A ball screw lifts a measuring head that only rests on its nut, so that it can lift off when it touches a hand. This part joins nut and head. Origin: screw axis, underside of the nut's flange; x right, y back, mm.

- Nut: body 13 across, 11 long, pointing down; flange 4 thick, 17 wide in x, with M3 screws at y ±10 whose heads are 3 high.
- The head's yoke has a flat underside at z 8 and legs with inner faces at x ±14.5. Each leg has an 8.5 hole at y 0, z −5.5.
- The head may lift 0.75, no more.
- The nut must float 0.5 sideways but not spin under 0.07 N m. The carriage's wall is at y −15.5, the column at y 14.5.
- At the lowest point a buffer lies at z −11.5.
- Loads: 400 N lifting; an estimated 1.0 kN if the head drops through its play.
- 120 a year.

The head must sit on the nut, lift off by 0.75 mm and never pull the nut sideways. A bolted joint would allow neither the lift nor the float, so the holder carries the yoke on two plain horns.

It is milled from 6061-T6, with the horns' tops and the nut's seat cut in one set-up. The horns stand left and right of the screw, in line with its axis, so the load doesn't tip the nut. They are 8 mm high: flange and screw heads take 4 + 3 = 7 mm, which leaves 1 mm under the yoke. Each is 4.5 x 6 mm, so the estimated drop gives 1000 / (2 x 4.5 x 6) = 19 MPa.

The body is 28 x 29 x 11 mm and leaves 0.5 mm to yoke, carriage and column. Its flat faces stop it from spinning, with about 0.07 / 0.014 = 5 N at a corner.

An M4 thread in each side takes a keeper screw. Its 7 mm head in the yoke's 8.5 mm hole allows 0.75 mm at most.

The part in CadQuery (millimetres):

```python
"""Nut holder. The head rests on its two horns, so that the nut floats sideways. A keeper screw in each side ties it to the yoke, and the carriage's web keeps it from turning. The brief's origin lies at (0, 56.5, 196) here"""

import cadquery as cq

COLUMN_Y = (71, 88)
SCAN_Y = 56.5
YOKE_Z = (204, 220)
BALL_NUT = (13, 11)
NUT_PCD = 20
NUT_Z = 196
NUT_HOLDER_HALF, NUT_HORN, NUT_FLOAT = 14, (4.5, 6), 0.5
KEEPER_M = 4
CARRIAGE_Y = (35, 41, 51)

low = NUT_Z - BALL_NUT[1]
y0, y1 = CARRIAGE_Y[1] + NUT_FLOAT, COLUMN_Y[0] - NUT_FLOAT

body = (
    cq.Workplane("XY", origin=(0, (y0 + y1) / 2, low))
    .rect(2 * NUT_HOLDER_HALF, y1 - y0)
    .extrude(BALL_NUT[1])
    .edges("|Z")
    .fillet(1)
)
horns = (
    cq.Workplane("XY", origin=(0, SCAN_Y, NUT_Z))
    .rarray(2 * NUT_HOLDER_HALF - NUT_HORN[0], 1, 2, 1)
    .rect(*NUT_HORN)
    .extrude(YOKE_Z[0] - NUT_Z)
)
nut_bore = (
    cq.Workplane("XY", origin=(0, SCAN_Y, low))
    .circle((BALL_NUT[0] + 0.5) / 2)
    .extrude(BALL_NUT[1])
)
nut_screws = (
    cq.Workplane("XY", origin=(0, SCAN_Y, low))
    .rarray(1, NUT_PCD, 1, 2)
    .circle(3 / 2)
    .extrude(BALL_NUT[1])
)
keepers = (
    cq.Workplane("YZ", origin=(0, SCAN_Y, NUT_Z - BALL_NUT[1] / 2))
    .circle(KEEPER_M / 2)
    .extrude(NUT_HOLDER_HALF, both=True)
)

result = body.union(horns).cut(nut_bore).cut(nut_screws).cut(keepers)
```
